- Sits behind a toy robot's smoked visor. Hides what lies inside and lets only two lit eyes show, yet an infrared receiver behind it must see out across the visor's width.
- Datum, mm: middle of the ear axis, on the head's seam; x across, y backward, z up.
- Visor: inner face curves from y −31 at the middle to x ±40. Two 2 mm pegs point back at (±22, 10.3).
- Eyes: 13 across at (±20.5, −8), each with a flange 15.4 across and 1 thick, held against the eye board.
- Eye board: front face y −16, screws at (±8.5, 1).
- Front helmet, of ABS: posts at (±12, 18.3) point back and end at y −22, 4.5 across there.
- Rear helmet: its lower screws arrive at (±9, −17), y −10, and may each pull 15 N.
- 100,000 yearly, indoors.

Black to the eye but open to infrared: that is a dyed polycarbonate, and injection moulding gives the curved shell with all its posts.

The shell is 1.1 mm thick up to z 5 and follows the visor's inner face at 0.15 mm, so the two nest. Holes of 2.2 mm take the visor's pegs.

Each eye gets a tube with a 13.4 mm bore that ends at y −17. The 1 mm left before the board traps the eye's flange, so the eyes need no fastener. Two posts reach y −16 for the board's screws.

A tab at the top carries two cups, open to the front, for the front helmet's posts; the screws come from behind, and their heads stand on the cups' 1.4 mm floors. Two longer posts at the chin reach y −10 and take the rear helmet's screws, whose 15 N each passes through the baffle to the screws at its top, 35 mm higher; that bending is to be tested. At the tab's foot the two screws put 30 N × 30.4 mm = 912 N mm on a strip 40 mm wide. At 1.1 mm thick and flat, it would see 113 MPa; its curve would bring that down to some 60 MPa, which is polycarbonate's yield and leaves nothing for the corners and the cups' edges. So the wall from z 5 up to the tab's top grows inward to 2.2 mm, which gives 28 MPa even if flat, and the corners at the foot are rounded by 3 mm. That alone would not save the joint: the same lever puts 15 N × 35.3 mm = 530 N mm on each top screw, which would pry it with some 270 N and bend the helmet's 4.5 mm post to some 60 MPa, where ABS yields at about 40. So the tab also rises to z 31 and rests, by two flat pads 3 mm across at (±10, 28.3), on two new ribs of the front helmet, 10 mm above the screws. Each rib then takes 53 N, and each screw pulls 53 + 15 = 68 N. The ribs are asked of the front helmet's designer, and the joint holds only with them: 1 mm thick, 4 mm wide, and ending at y −22 as the posts do, with at most 0.1 mm of gap. Over 10 mm that gap tilts the post by 0.01 rad, and the tab's own give by about as much again, which together bend it to some 15 MPa. The test must also show that the top screws hold. All posts and bores run along y, the way the mould opens.

The model, in CadQuery:

```python
"""Light baffle. Black to the eye but clear to infrared, so that the receiver behind it sees the whole width of the visor."""

import math
import cadquery as cq

LEFT, RIGHT = 1, -1
HANDS = (LEFT, RIGHT)
DRAFT = 1  # outer walls, degrees
FINE_DRAFT = 0.7  # posts, ribs and bores, degrees
OVERRUN = 1.5  # a half skin runs this far past the seam before it is trimmed
PILOT_D, CLEAR_D, POST_D = 1.8, 2.4, 4.6
WELL_D, WELL_TUBE_D, WELL_FLOOR = 4.8, 7, 1.4  # the cup for a helmet post; the screw's head stands behind its floor
HEAD_ROWS = [(0, -27.5, 40.3, 34), (15, -27.2, 38, 33), (28, -25.3, 31.3, 29.8), (35, -22.8, 25.5, 26.3), (40, -19.3, 18, 22.2), (44.5, -13, 6.5, 16)]
CHIN_FULLNESS, CROWN_FULLNESS = 1, 0.3
CHEEK_X = 43  # the flats under the ears
VISOR_BACK_Y = -10
VISOR_PEG, VISOR_PEG_D = (22, 10.3), 2
BAFFLE_SINK, BAFFLE_T = 3.15, 1.1
BAFFLE = [(46, -32), (46, 13.4), (20, 13.4, 3), (17.5, 23.5, 3), (11, 31, 2)]
STIFF_Z, STIFF_T = 5, 2.2  # from this height up the wall is thicker, as it bears the pull of the chin screws
REST, REST_D = (10, 28.3), 3  # flat pads that rest on two ribs of the front helmet, level with its posts' ends
BAFFLE_SCREW, BAFFLE_JOINT_Y = (12, 18.3), -22
EYE_X = 20.5
EYE_Z = -8
EYE_D = 13
EYE_BOARD_Y = -16
EYE_POST = (8.5, 1)
CHIN_SCREW, HEAD_JOINT_Y = (9, -17), -10
FORWARD, BACK = -1, 1  # ways along y
Z = cq.Vector(0, 0, 1)


def slope(degrees):
    return math.tan(math.radians(degrees))


def both(half):
    """A whole outline from its right half, given from the bottom up."""
    return [*half, *[(-p[0], *p[1:]) for p in reversed(half)]]


def pair(point):
    """A point and its mirror image."""
    return [(hand * point[0], *point[1:]) for hand in HANDS]


def outline(plane, points, grow=0.0):
    """A wire from corners (x, y, radius) that run anticlockwise from a sharp one, grown all round."""
    corners, arcs = [cq.Vector(p[0], p[1], 0) for p in points], []
    for k, here in enumerate(corners):
        before, after = (here - corners[k - 1]).normalized(), (corners[(k + 1) % len(corners)] - here).normalized()
        turn = math.atan2(before.cross(after).z, before.dot(after))
        out = (before + after).normalized().cross(Z) * (1 / math.cos(turn / 2))
        here, r = here + out * grow, (points[k][2] + grow * math.copysign(1, turn) if len(points[k]) > 2 else 0)
        run = max(r, 0) * math.tan(abs(turn) / 2)
        arcs.append([here - before * run, here - out * math.copysign(r * (1 - math.cos(turn / 2)), turn), here + after * run] if run > 1e-6 else [here])
    path = plane.moveTo(arcs[0][0].x, arcs[0][0].y)
    for arc in arcs[1:]:
        path = path.lineTo(arc[0].x, arc[0].y)
        if len(arc) > 1:
            path = path.threePointArc((arc[1].x, arc[1].y), (arc[2].x, arc[2].y))
    return path.close().val()


def through(half, grow=0.0):
    """A front-view outline, drawn from just past the seam through the front half of the robot, and widening by its draft."""
    wires = [outline(cq.Workplane("XZ", origin=(0, -out, 0)), both(half), grow + out * slope(FINE_DRAFT)) for out in (-2, 60)]
    return cq.Workplane(obj=cq.Solid.makeLoft(wires, True))


def turned(profile, at, way):
    """A body of revolution from points (radius, distance along way)."""
    return cq.Workplane("XY", origin=at).polyline([(r, way * h) for r, h in profile]).close().revolve(360, (0, 0, 0), (0, 1, 0))


def peg(at, way, d, length, draft=0.0):
    """A round that starts at its diameter and widens by the draft."""
    return turned([(0, 0), (d / 2, 0), (d / 2 + length * slope(draft), length), (0, length)], at, way)


def post(at, way, length, d=POST_D):
    """A screw post from its end toward the wall, with a lead-in to the pilot hole."""
    r, pilot = d / 2, PILOT_D / 2
    return turned([(pilot + 0.3, 0), (r - 0.2, 0), (r, 0.2), (r + length * slope(FINE_DRAFT), length), (pilot - length * slope(FINE_DRAFT), length), (pilot, 0.3)], at, way)


def well(at, way, length):
    """The tube round a helmet post, from its closed end toward the wall."""
    return peg(at, way, WELL_TUBE_D, length, FINE_DRAFT)


def well_bore(at, way, length):
    r, clear = WELL_D / 2, CLEAR_D / 2
    return turned([(0, -0.1), (clear, -0.1), (clear, WELL_FLOOR), (r, WELL_FLOOR), (r + length * slope(FINE_DRAFT), length), (0, length)], at, way)


def stations(rows, count):
    """Even stations on a smooth curve through the rows, each with the rate of its sizes along the first."""
    steps = [math.hypot(b[0] - a[0], max(abs(v - u) for u, v in zip(a[1:4], b[1:4]))) for a, b in zip(rows, rows[1:])]
    rates = [[(v - u) / h for u, v in zip(a, b)] for a, b, h in zip(rows, rows[1:], steps)]
    inner = [[(p * k + q * h) / (h + k) for p, q in zip(a, b)] for a, b, h, k in zip(rates, rates[1:], steps, steps[1:])]
    tangents = [[(3 * r - t) / 2 for r, t in zip(rates[0], inner[0])], *inner, [(3 * r - t) / 2 for r, t in zip(rates[-1], inner[-1])]]
    for i in range(count):
        s, k = i * sum(steps) / (count - 1), 0
        while k < len(steps) - 1 and s > steps[k]:
            s, k = s - steps[k], k + 1
        t, h, spans = s / steps[k], steps[k], list(zip(rows[k], rows[k + 1], tangents[k], tangents[k + 1]))
        sizes = [(1 + 2 * t) * (1 - t) ** 2 * a + t * (1 - t) ** 2 * h * p + t * t * (3 - 2 * t) * b + t * t * (t - 1) * h * q for a, b, p, q in spans]
        speeds = [6 * t * (1 - t) * (b - a) / h + (1 - t) * (1 - 3 * t) * p + t * (3 * t - 2) * q for a, b, p, q in spans]
        yield sizes, [v / speeds[0] for v in speeds]


def arch(low, high, depth, fulls, leans):
    """The six control points (across, out from the seam) of a half section; both ends lean in for draft."""
    middle, half, depth = (low + high) / 2, (high - low) / 2, depth + OVERRUN
    rises = [(0.62 + 0.38 * f) * depth for f in fulls]
    crest, ends = (32 * depth - 5 * sum(rises)) / 20, []
    for way, full, rise, lean in zip((-1, 1), fulls, rises, leans):
        shoulder = half - lean * rise
        ends.append([(middle + way * r, out - OVERRUN) for r, out in ((half, 0), (shoulder, rise), (shoulder * (0.55 + 0.44 * full), crest))])
    return ends[0] + ends[1][::-1]


def head_skin(grow):
    """The front half of the head lofted through rows (along, low, high, depth), grown square to its surface."""
    rows = [(-r[0], *r[1:]) for r in HEAD_ROWS[:0:-1]] + HEAD_ROWS
    wires = []
    for (along, low, high, depth), (_, *rates) in stations(rows, 23):
        rates = (-rates[0], rates[1], rates[2])
        mean = sum(rates) / 3
        shift = -grow * mean / math.hypot(1, mean)
        more = [grow * math.hypot(1, r) + r * shift for r in rates]
        leans = [slope(DRAFT) * math.hypot(1, r) for r in rates[:2]]
        section = arch(low - more[0], high + more[1], depth + more[2], (CHIN_FULLNESS, CROWN_FULLNESS), leans)
        points = [cq.Vector(along + shift, -out, z) for z, out in section]
        wires.append(cq.Wire.assembleEdges([cq.Edge.makeBezier(points), cq.Edge.makeLine(points[-1], points[0])]))
    return cq.Workplane(obj=cq.Solid.makeLoft(wires))


def head_trim(grow, start, reach=100):
    """Flats that bound the half shell, and close in with the draft."""
    near, far = [CHEEK_X + grow - out * slope(DRAFT) for out in (start, reach)]
    return cq.Workplane("XY").polyline([(near, -start), (-near, -start), (-far, -reach), (far, -reach)]).close().extrude(50, both=True)


BAFFLE_WELLS = [(x, BAFFLE_JOINT_Y + WELL_FLOOR, z) for x, z in pair(BAFFLE_SCREW)]


def face_bowl(sink, wall):
    """A shell that nests inside the face."""
    room = head_skin(-sink - wall).intersect(head_trim(-sink - wall, -1))
    return head_skin(-sink).intersect(head_trim(-sink, -VISOR_BACK_Y)).cut(room)


EYE_SEAT_Y = EYE_BOARD_Y - 1

eyes = pair((EYE_X, EYE_Z))
fittings = [well(at, FORWARD, 14) for at in BAFFLE_WELLS] + [post((x, HEAD_JOINT_Y, z), FORWARD, 25) for x, z in pair(CHIN_SCREW)]
fittings += [post((x, EYE_BOARD_Y, z), FORWARD, 18) for x, z in pair(EYE_POST)]
fittings += [peg((x, EYE_SEAT_Y, z), FORWARD, EYE_D + 2.6, 18, FINE_DRAFT) for x, z in eyes]
rests = [peg((x, BAFFLE_JOINT_Y, z), BACK, REST_D, 6, FINE_DRAFT) for x, z in pair(REST)]
bores = [well_bore(at, FORWARD, 16) for at in BAFFLE_WELLS]
bores += [peg((x, EYE_SEAT_Y + 1, z), FORWARD, EYE_D + 0.4, 20, -FINE_DRAFT) for x, z in eyes]
bores += [peg((x, -20, z), FORWARD, VISOR_PEG_D + 0.2, 15) for x, z in pair(VISOR_PEG)]

# the stiffener starts in the middle of the thin wall, and grows inward
stiffener = face_bowl(BAFFLE_SINK + BAFFLE_T / 2, STIFF_T - BAFFLE_T / 2).intersect(through([(50, STIFF_Z), (50, 50)]))
baffle = face_bowl(BAFFLE_SINK, BAFFLE_T).union(stiffener).intersect(through(BAFFLE, -0.3))

# rests, posts and ribs are cut off inside the wall
core = head_skin(-BAFFLE_SINK - BAFFLE_T / 2)
for rest in rests:
    baffle = baffle.union(rest.cut(core))
for fitting in fittings:
    baffle = baffle.union(fitting.intersect(core))
for bore in bores:
    baffle = baffle.cut(bore)

result = baffle
```
